The outer end of a floor wheel's axle needs a support that comes off to release the wheel, 90 a year, indoors. Distances run outward from the module's centre, and the axle's axis is the datum sideways: a 2 mm pin ends at 118.5 mm, the wheel (36 mm across) has its outer face at 114 mm, screw heads to 115.3 mm and a 4.4 mm sleeve to 115.8 mm, and floats 0.3 mm outward. Two 5.5 mm round lugs end at 113 mm, 24 mm to each side, with 1.6 mm pilot holes for 2 mm thread-forming screws, whose heads are 3.8 mm across; as printed parts their spacing scatters by a few tenths. The support takes up to 3 N across the axle and about 1 N outward.

A straight bar between the lugs would run into the wheel's screw heads, so the bar bows 2 mm outward and its inner face clears them at 116.5 mm.

The bar is 3 mm thick and 5.5 mm high. With 3 N in the middle of 48 mm the bending is 36 N mm, under 4 MPa on that section, so PA12 is ample. It is sintered on its edge, which keeps the bow within the layers, and the axle's hole is drilled to size.

A 4.4 mm boss faces the wheel's sleeve at 116.1 mm and takes the outward thrust. Its 2.05 mm blind hole goes 0.3 mm deeper than the pin's end, so the pin never props the bridge off its lugs.

One foot has a round socket that fits over its lug and fixes the position. The other has a channel and a slotted screw hole, which give 0.5 mm each way for the scatter of the lugs. With its ends left round, the bar would stand 1 mm proud of the feet and reach 22.16 mm from the axle, while the screw heads start at 22.1 mm, and at 21.6 mm with the lug 0.5 mm nearer, so they would foul the bar by up to 0.56 mm. So both ends of the bar are cut off 21 mm from the axle. From there outward the feet are flat, at 116.5 mm, and the heads have 0.6 mm of room even with the nearer lug.

The model, in CadQuery:

```python
"""Wheel bridge. Carries the axle's outer end and the wheel's outward thrust. One foot fits over its lug; the other straddles its lug, and has a slot for its screw."""

import cadquery as cq

M2_CLEAR = 2.3
WHEEL_U = 111
DISC_T = 3
LEAD_IN = 0.3
GEAR_W = 4.3
SLEEVE_L = 7.8
AXLE_L = 18
AXLE_U = 100.5
AXLE_HOLE = 2.05
AXLE_PLAY = 0.3
GEAR_U = WHEEL_U - DISC_T - GEAR_W
THRUST_D = 4.4
THRUST_OUT = GEAR_U + GEAR_W + SLEEVE_L + 0.3
LUG_V, LUG_D, LUG_U = 24, 5.5, 113
BRIDGE_U, BRIDGE_T, BRIDGE_H, BRIDGE_BOW, FOOT, FOOT_T = 116.5, 3, 5.5, 2, 7.5, 4.5
FOOT_SLOT = 1  # along the bridge, for the scatter of the lugs' distance
BAR_END = 21  # from the axle, short of the screw heads wherever the slot lets them sit


def outward(u, v=0):
    """A workplane that faces outward, u from the module's centre and v to the side of the axle: its x runs sideways, its y up."""
    return cq.Workplane("YZ", origin=(u, v, 0))


span, middle = LUG_V - FOOT / 2 + 1.5, BRIDGE_U + BRIDGE_T / 2

bar = (
    cq.Workplane("XY")
    .moveTo(middle - BRIDGE_BOW, -span + 1)
    .threePointArc((middle, 0), (middle - BRIDGE_BOW, span - 1))
    .offset2D(BRIDGE_T / 2)
    .extrude(BRIDGE_H / 2, both=True)
    .faces("|Z")
    .edges()
    .fillet(1)
)
# cut off the bar's round ends, so that the screw heads lie flat on the feet
bar = bar.intersect(cq.Workplane("XY", origin=(middle, 0, 0)).box(2 * FOOT, 2 * BAR_END, 2 * FOOT))

feet = (
    outward(BRIDGE_U)
    .pushPoints([(-LUG_V, 0), (LUG_V, 0)])
    .rect(FOOT, FOOT)
    .extrude(-FOOT_T)
    .edges("|X")
    .fillet(1.5)
)

lead_in = cq.Solid.makeCone(
    AXLE_HOLE / 2 + LEAD_IN, AXLE_HOLE / 2, LEAD_IN, cq.Vector(THRUST_OUT, 0, 0), cq.Vector(1, 0, 0)
)

result = (
    bar.union(feet)
    .union(outward(BRIDGE_U - 0.1).circle(BRIDGE_H / 2 + 0.5).extrude(BRIDGE_T + 0.9))
    .union(outward(THRUST_OUT).circle(THRUST_D / 2).extrude(BRIDGE_T))
    .cut(outward(THRUST_OUT).circle(AXLE_HOLE / 2).extrude(AXLE_U + AXLE_L + AXLE_PLAY - THRUST_OUT))
    .cut(cq.Workplane(obj=lead_in))
    .cut(outward(LUG_U, -LUG_V).circle(LUG_D / 2 + 0.1).extrude(-FOOT_T))
    .cut(outward(LUG_U, -LUG_V).circle(M2_CLEAR / 2).extrude(FOOT_T))
    .cut(outward(LUG_U, LUG_V).rect(FOOT, LUG_D + 0.2).extrude(-FOOT_T))
    .cut(outward(LUG_U, LUG_V).slot2D(FOOT_SLOT + M2_CLEAR, M2_CLEAR).extrude(FOOT_T))
)
```
